When the steering motor of a toy car is switched off, a spring must bring the sliding steering bar back to the middle from 5.5 mm either way, with about 2 N at the centre and no more than 2.5 N at full lock, so that the motor can still overcome it. A fixed post, 4.9 to 5.1 in diameter, stands between a ledge and a keeper rib 5.8 above it; from the post's axis, a fixed trim pin of about 5.2 diameter stands 8.8 ahead and the bar's peg, of about 5.2, stands 22.2 ahead, both reaching the room's full height. The bar's own edge crosses 24.5 ahead of the post's axis, and the spring must end short of it. It works indoors for the life of the toy, and 40,000 are needed a year.

One hairpin does both directions. Its two legs straddle the trim pin and the peg; whichever way the peg moves, it carries one leg along while the pin holds the other.

The coil sits on the post: 0.8 wire, 6 mean diameter, 5.5 turns. The half turn brings the legs out on opposite sides, with 5.2 between them. At a pitch of 0.9 the coil is 5.75 high and fits under the keeper. The legs are 24.1 long, 1.9 past the middle of the peg and 0.4 short of the bar's edge.

Free, the legs would cross by 75°. Held parallel, they press with about 2 N at the peg. Full lock adds 14°, which brings it to about 2.4 N. The moment is then 2.4 x 22.2 = 53 N mm, or about 1,060 MPa in a straight wire, and 1,180 MPa on the inside of the coil, where the curve raises it by 11%. That is about 60% of the strength of hard-drawn stainless. Handbooks allow 60 to 70% under a steady load, so there is little to spare.

It is coiled from 301 wire in one run, leg, coil and leg, and needs no plating. It must be stress-relieved after coiling, since its load opens the coil and adds to the tension that coiling leaves on the inside.

CAD program (CadQuery, mm):

```python
"""Centring spring. A hairpin: a coil about z, and two legs toward -y. Drawn as fitted, with the legs held parallel; free, they cross by 75 degrees."""

import cadquery as cq

SPRING_WIRE = 0.8
SPRING_D = 6
SPRING_TURNS = 5.5
SPRING_PITCH = 0.9
SPRING_LEG = 24.1

r, rise = SPRING_D / 2, SPRING_TURNS * SPRING_PITCH
path = cq.Wire.assembleEdges(
    [
        cq.Edge.makeLine(cq.Vector(r, -SPRING_LEG, 0), cq.Vector(r, 0, 0)),
        *cq.Wire.makeHelix(SPRING_PITCH, rise, r).Edges(),
        cq.Edge.makeLine(cq.Vector(-r, 0, rise), cq.Vector(-r, -SPRING_LEG, rise)),
    ]
)
spring = (
    cq.Workplane("ZX", origin=(r, -SPRING_LEG, 0))
    .circle(SPRING_WIRE / 2)
    .sweep(path, transition="transformed")
)

result = spring
```
